This pin joins a lever to a sliding link under water, and also anchors an extension spring that lies alongside the link. It is fixed in an 8 mm lever plate with a 12 mm hole. From the plate's face outward it carries a 3 mm bush flange, the 8 mm link with a bush for a 16 mm pin, 1 mm of play and a 3 mm washer 30 mm across. The spring is 30 mm in diameter, of 5 mm wire, and its axis runs 37 mm from the plate. At worst it pulls with 580 N while the link pushes the same way with 1,000 N, 7 mm from the plate. Two a year, in salt water.

The pin is a cantilever, so its root decides the design. There the two loads add to 580 x 37 + 1,000 x 7 = 28.5 N m. A plain 12 mm shank takes that at 168 MPa, under the 205 MPa yield of 316. An M10 thread there would not, so the thread starts beyond the shank and only holds the pin in.

The journal is 15 mm long, the sum of the stack, and 0.08 mm under 16 to run freely. A 24 mm head keeps the washer on and has two flats, 21 mm apart, for a spanner.

Beyond the head a 12 mm post carries the hook in a groove 5.5 mm wide with a 9 mm root. The groove's middle is 16 mm from the head, so the spring's coils pass the head by 1 mm; any further out would only bend the root more. All the diameters share one axis, so it is turned from bar.

The part in build123d (millimetres):

```python
"""Spring pin."""

from build123d import *

LINKAGE_T = 8
PIN_D, PIN_PLAY, PIN_HEAD, PIN_FLATS, PIN_SHANK, PIN_END, THRUST, END_PLAY = 16, 0.08, (24, 6), 21, (12, 7.5), 25, (17, 30, 3), 1
THRUST_T = THRUST[2]
POST = (12, 22)
POST_GROOVE = (9, 5.5, 16)


def turned(*corners):
    """Half the section of a round piece, through (diameter, z) or (diameter, z, chamfer)."""
    with BuildSketch(Plane.XZ) as sketch:
        Polygon(*[(c[0] / 2, c[1]) for c in corners], align=None)
        for d, z, size in (c for c in corners if len(c) > 2):
            chamfer(sketch.vertices().sort_by_distance((d / 2, z, 0))[0], size)
    return sketch.sketch


def band(inside, outside, z0, z1):
    return turned((inside, z0), (outside, z0), (outside, z1), (inside, z1))


JOINT_PIN_L = LINKAGE_T + THRUST_T + END_PLAY
PIN_RELIEF = (7.8, PIN_SHANK[1] + 3)
SPRING_PIN_L = JOINT_PIN_L + THRUST_T
journal = SPRING_PIN_L
post = True

d, (head, height), (neck, relief), shank, grip = PIN_D - PIN_PLAY, PIN_HEAD, PIN_RELIEF, PIN_SHANK[0] - 0.03, PIN_SHANK[1]
top, (root, width, middle) = journal + height, POST_GROOVE
with BuildPart() as pin:
    revolve(turned((0, -PIN_END), (10, -PIN_END, 1), (10, -relief), (neck, -relief), (neck, -grip), (shank, -grip, 0.5), (shank, 0), (d, 0), (d, journal),
                   (head, journal), (head, top, 0.8), (0, top)))
    Box(PIN_FLATS, head + 2, 4 * (journal + PIN_END), mode=Mode.INTERSECT)
    if post:
        revolve(turned((0, top), (POST[0], top), (POST[0], top + POST[1], 1), (0, top + POST[1])))
        revolve(band(root, POST[0] + 1, top + middle - width / 2, top + middle + width / 2), mode=Mode.SUBTRACT)

result = pin.part
```
